Each wing of a toy spaceship has a pod that holds a pull-out missile. Design the pod's lower half. One design serves both wings, so 100,000 a year.

Datum: missile axis, which lies in the joint plane z 0; y aft, z up, in mm. The wing's upper half is 12 wide, from y −9.7 to 10.5. Its side walls reach down to z −2.4, between 4.2 and 5.9 from the axis. It has a 1.5 mm blind hole at (0, 7.9), 3.8 deep. In front of the pod a half-round collar, 4.7 in radius with larger rings round it, runs on above z 0 to y −16.95. The joint is permanent.

The missile enters from y −16.95. It is 5.2 across as far as y −9.85, where it stops, then 3 across to y −1.15. A notch in its underside at y −3.5, 0.65 deep, is meant for a catch; the missile must click in and come out by finger pull, thousands of times.

A bracket stands 6.4 from the axis on the inboard side. The craft's belly is at z −9.5.

Thousands of clicks call for a spring that can't drop out, and a leaf cut from the pod's own floor costs no extra part. ABS, injection moulded, is springy enough if the leaf is thin, and bonds to the wing with solvent.

The leaf is 3.8 mm wide, 1.2 mm thick and 11.7 mm long, freed by a slot 1 mm wide. Its tooth sits 10.1 mm from the root and is pushed down by at most 0.6 mm, a strain of 1.5 × 1.2 × 0.6 / 10.1² = 1.06 per cent. ABS that is bent thousands of times should stay within about 1.1 per cent, 60 per cent of the 1.8 allowed for a single click. A leaf 1.6 mm thick, nearly the whole floor, would be strained 1.4 per cent, some 30 per cent too far, and might crack at its root. The thinner leaf meets the 1.7 mm floor in a step, on the face that is stretched, so a 0.6 mm radius rounds that corner. The leaf still presses with about 2 N, ample for a missile of under a gram. A 50-degree ramp holds the missile and still lets go.

The tray is 5.5 mm deep, so it stays 4 mm above the belly, and it is no wider than the pod above. Rebates along both sides clear the wing's walls. A 1.35 mm pin enters the wing's 1.5 mm hole and places the tray while the solvent dries. At the hole's own size it would have no sure clearance. In front, a half-round cradle supports the missile's thick part. The shape is symmetrical about its centre line, so one tool serves both wings.

The part in CadQuery (millimetres):

```python
"""Pod underside."""

import math
import cadquery as cq

WALL = 1.7
SIDE = 1.8  # from the pod's outside to the inner face of the wing's side walls
DRAFT = 1
SLIP = 0.15  # clearance of faces that only locate, and of the solvent-bonded pin
RUN = 0.2  # clearance of pins and pegs that move, on the diameter
CLICK_PRELOAD = 0.15
CLICK_CREST = 0.6
CLICK_LEAD = 30
PLATE_T = 1.2
POD_W, POD_TOP_W, POD_Y = 12, 7.4, (-9.7, 10.5)
RING_CORE = 4.7
RING_T = 1.3
RING_Y = -11.5
RING_PITCH = 2.4
RING_FACE = RING_Y - 2 * RING_PITCH - RING_T / 2
BELLY_H, BELLY_EAVE, BELLY_LEAN, POD_PIN_Y, POD_PIN_D, POD_PIN_L = 5.5, 3.6, 2.7, 7.9, 1.5 - SLIP, 2  # the pod's underside; the wing's hole is 1.5
BLADE_T = 2.4
MISSILE_D = 5.2
STEM_D = 3
LATCH_W, LATCH_T, LATCH_Y, LATCH_SLOT, TOOTH_W, TOOTH_Y, TOOTH_DEPTH, TOOTH_RAMP = 3.8, 1.2, (-5.1, 6.6), 1, 2.4, -3.5, 0.45, 50
LATCH_ROOT = 0.6  # radius where the leaf meets the thicker floor
BAY_WALL = 1.3


def both(half):
    """A whole outline from its +x half."""
    return [*half, *[(-x, y) for x, y in reversed(half)]]


def box(x0, x1, y0, y1):
    return [(x0, y0), (x1, y0), (x1, y1), (x0, y1)]


def tan(angle):
    return math.tan(math.radians(angle))


def lofted(levels):
    """A ruled block through rectangles, each given as (z, half width, y0, y1)."""
    wires = [
        cq.Wire.makePolygon([cq.Vector(x, y, z) for x, y in box(-half, half, y0, y1)], close=True)
        for z, half, y0, y1 in levels
    ]
    return cq.Workplane(obj=cq.Solid.makeLoft(wires, True))


def pad(half, y0, y1, z0, z1, draft):
    """A rectangle drawn from z0 to z1, narrowing by the draft."""
    lean = abs(z1 - z0) * tan(draft)
    return lofted([(z0, half, y0, y1), (z1, half - lean, y0 + lean, y1 - lean)])


def bar(points, x0, x1):
    """A (y, z) profile drawn along x."""
    return cq.Workplane("YZ", origin=(x0, 0, 0)).polyline(points).close().extrude(x1 - x0)


def turned(points):
    """The lower half of a (radius, y) profile revolved about the y axis."""
    return cq.Workplane("XY").polyline(points).close().revolve(180, (0, 0, 0), (0, 1, 0))


def rod(r, y0, y1):
    return turned(box(0, r, y0, y1))


def click_ridge(crest, base, ramp):
    """A detent's ridge along its travel, from the ramp that holds over the crest to the lead-in; the second number falls toward the crest."""
    rise = base - crest
    return [(-CLICK_CREST / 2 - rise / tan(ramp), base), (-CLICK_CREST / 2, crest), (CLICK_CREST / 2, crest), (CLICK_CREST / 2 + rise / tan(CLICK_LEAD), base)]


def pod_block(y0, y1, ends, inset=0.0):
    """A chamfered length of the pod; ends: how far its front and rear lean in at the tray's bottom."""
    front, rear = ends
    return lofted([
        (0, POD_W / 2 - inset, y0, y1),
        (inset * 0.45 - BELLY_EAVE, POD_W / 2 - inset - 0.1, y0 + 0.1, y1 - 0.1),
        (inset - BELLY_H, POD_TOP_W / 2 - inset * 0.45, y0 + front, y1 - rear),
    ])


def shank_seat():
    """The bore for the missile's shank and stem, with a lead-in for each. The shank stops on its floor."""
    r, stem, floor = (MISSILE_D + RUN) / 2, (STEM_D + RUN) / 2, POD_Y[0] - SLIP
    return turned([(0, RING_FACE - 0.1), (r + 0.5, RING_FACE - 0.1), (r, RING_FACE + 0.7), (r, floor), (stem + 0.4, floor + 0.02), (0, floor + stem + 0.4)])


def underside_room():
    """The tray's hollow, the missile's seats, the slot round the leaf and the rebates for the pod's sides."""
    half, (tip, root) = LATCH_W / 2, LATCH_Y
    slot = both([(half + LATCH_SLOT, tip - LATCH_SLOT), (half + LATCH_SLOT, root), (half, root), (half, tip)])
    inner, outer = POD_W / 2 - SIDE - SLIP, POD_W / 2 + 1
    front, rear = POD_Y[0] - SLIP, POD_Y[1] + 1
    return [
        pod_block(POD_Y[0] + WALL, POD_Y[1] - WALL, (BELLY_LEAN - WALL, 0.3), WALL),
        shank_seat(),
        rod((STEM_D + RUN) / 2, POD_Y[0] - 0.5, POD_Y[0] + WALL + 0.5),
        bar(box(tip - LATCH_SLOT, root, LATCH_T - BELLY_H, 0), -half - LATCH_SLOT, half + LATCH_SLOT).edges("|X").fillet(LATCH_ROOT),
        cq.Workplane("XY", origin=(0, 0, -BELLY_H)).polyline(slot).close().extrude(BELLY_H - BELLY_EAVE),
        cq.Workplane("XY")
        .polyline(box(inner, outer, front, rear)).close()
        .polyline(box(-outer, -inner, front, rear)).close()
        .extrude(-BLADE_T - 0.05),
    ]


TOOTH_TIP = STEM_D / 2 - TOOTH_DEPTH - CLICK_PRELOAD  # under the missile's axis

ridge = [(TOOTH_Y - y, -z) for y, z in click_ridge(TOOTH_TIP, STEM_D / 2 + SLIP, TOOTH_RAMP)]
tooth = bar([(ridge[0][0] + 0.1, 1 - BELLY_H), *ridge, (ridge[-1][0] - 0.03, 1 - BELLY_H)], -TOOTH_W, TOOTH_W).intersect(
    pad(TOOTH_W / 2, *POD_Y, -BELLY_H, 0, DRAFT)
)

boss_r, pin_r = (POD_PIN_D + 0.9) / 2, POD_PIN_D / 2
pin = (
    cq.Workplane("XZ", origin=(0, POD_PIN_Y, 0))
    .polyline([
        (0, 1 - BELLY_H),
        (boss_r + (BELLY_H - 1) * tan(DRAFT / 2), 1 - BELLY_H),
        (boss_r, 0),
        (pin_r, 0),
        (pin_r, POD_PIN_L),
        (pin_r - 0.3, POD_PIN_L + 0.3),
        (0, POD_PIN_L + 0.3),
    ])
    .close()
    .revolve(360, (0, 0, 0), (0, 1, 0))
)

tray = (
    pod_block(*POD_Y, (BELLY_LEAN, 0.4))
    .union(pad(RING_CORE, RING_FACE + 0.4, POD_Y[0] + 0.5, 0, -PLATE_T, 2))
    .union(rod(MISSILE_D / 2 + BAY_WALL, RING_FACE + 0.5, POD_Y[0] + 0.5))
)
for room in underside_room():
    tray = tray.cut(room)

result = tray.union(tooth).union(pin)
```
